Under the gland of an upright solvent pump we need a part with three jobs: back the ram's seal, catch whatever leaks past it, and stop the ram at the top of its stroke.

The ram is 14 mm, ground 316, moving at up to 22 mm/s. Heights count down from the gland's lower face. The seal, 14 x 20 mm, lies in the gland right at that face and pushes down with 272 N at 17 bar. The ram's 18 mm collar must be stopped at 13 mm. Two M3 screws come up from below through this part and the gland, 13.2 mm either side of the axis. Beyond them on the same line stand two 10 mm tie rods, 22.5 mm from the axis. A bought O-ring, 14 x 2 mm, wipes the ram. Leakage leaves by a 1/4-28 flat-bottom tube fitting with a 9.5 mm head, and counts as waste. Quantity: 1,200 a year.

Since the leakage is thrown away, the part needn't be stainless. Brass turns quickly and doesn't gall on a steel ram, so I turn it from brass bar, 34 mm across; the tie rods leave 35 mm. It is 13 mm thick, so that its lower face stops the collar.

The bore is 14.3 mm. That leaves only 0.15 mm round the ram for the seal to creep into. Inside are two grooves. The lower, 17.5 mm across and 2.5 mm wide, squeezes the O-ring from 2 to 1.75 mm, enough to wipe. The upper, 16 mm across, collects what the ring holds back. A 2 mm passage leads from it to the tube port, which is cut at 45° to the screw line so that the fitting clears the screws and tie rods. Two 3.4 mm holes take the screws. A small chamfer at the bottom of the bore eases assembly over the ram.

CAD program (FreeCAD, mm):

```python
"""Weep plate. z counts up from its lower face, which stops the collar; the gland's lower face is at z = 13."""

from math import cos, radians, sin
import FreeCAD as App
import Part
from FreeCAD import Vector

Z = Vector(0, 0, 1)
THREADS = {3: (0.5, 2.5), 4: (0.7, 3.3), 4.83: (0.794, 4.1), 5: (0.8, 4.2), 6: (1, 5), 6.35: (0.907, 5.5), 7.94: (1.058, 6.9), 10: (1, 9), 16: (1, 15)}
CLEAR = {3: 3.4, 4: 4.5, 5: 5.5}
PORT = 6.35
PORT_DEPTH = 8
RAM_D = 14
GLAND_D = 34
GLAND_SCREWS = (-13.2, 13.2)
WEEP_ANGLE = 45
GROOVE_W = 2.5
WEEP_T = 13
WEEP_PORT_Z = 8.5
WIPER_Z = 1.5


def radial(angle):
    return Vector(cos(radians(angle)), sin(radians(angle)), 0)


def holes(points, way, *steps):
    """Holes from the points along a way; each step is a diameter and a depth."""
    return [Part.makeCylinder(d / 2, depth, p, way) for d, depth in steps for p in points]


def ports(points, way, passage, size=PORT, depth=PORT_DEPTH):
    """Flat-bottom tube ports, with the passage beyond."""
    pitch, core = THREADS[size]
    return holes(points, way, (size, round(depth - 1.65 * pitch, 1)), (core, depth), passage)


plate = Part.makeCylinder(GLAND_D / 2, WEEP_T)
cuts = [
    Part.makeCone((RAM_D + 1) / 2, (RAM_D + 0.3) / 2, 0.5),
    Part.makeCylinder((RAM_D + 0.3) / 2, WEEP_T - 0.5, Vector(0, 0, 0.5)),
]
for d, z in ((RAM_D + 3.5, WIPER_Z), (RAM_D + 2, WEEP_PORT_Z - GROOVE_W / 2)):
    cuts.append(Part.makeCylinder(d / 2, GROOVE_W, Vector(0, 0, z)))
cuts += ports([radial(WEEP_ANGLE) * (GLAND_D / 2) + Z * WEEP_PORT_Z], radial(WEEP_ANGLE) * -1, (2, 10))
cuts += holes([Vector(0, y, 0) for y in GLAND_SCREWS], Z, (CLEAR[3], WEEP_T))

for tool in cuts:
    plate = plate.cut(tool)

result = plate.removeSplitter()
Part.show(result)
```
